Tension rods of M12 steady the radiators of an outdoor transformer, and each needs something springy under its nut, so that it neither slackens nor overloads as the metal warms and cools. The part sits on the rod between a flat steel face at least 50 mm wide and a washer of 24 mm outside and 13 mm inside diameter. The longer rod spans 1.37 m, so radiators 60 K warmer than the rod move its ends by 1370 × 12×10⁻⁶ × 60 = 1 mm; the nut is tightened to about 500 N, jolts may double that, and 300 are used a year in sun, rain and frost.

About 1 mm of movement has to be taken up without much change in the rod's pull. A thick rubber ring does that: at 18 mm long, 1 mm is only 6% of its length. A ring 3 mm thick would have to give a third of its length.

I cut it from extruded EPDM tube. EPDM stands sun, ozone and frost, and its poor resistance to oil does not matter here, as the fluid stays sealed in the tank.

The 12 mm bore fits the M12 rod closely and keeps the ring centred. The outside is 34 mm, 5 mm more than the washer all round, so the washer's rim presses on rubber and not over its edge. Under the washer the pressure is 500/(π/4 × (24² − 13²)) = 1.6 MPa. Plain square ends are enough, since both neighbours are flat.

CAD program (CadQuery, mm):

```python
"""Stay buffer."""

import cadquery as cq

BUFFER, BUFFER_BORE = (34, 18), 12

outside, high = BUFFER
result = cq.Workplane("XY").circle(outside / 2).circle(BUFFER_BORE / 2).extrude(high)
```
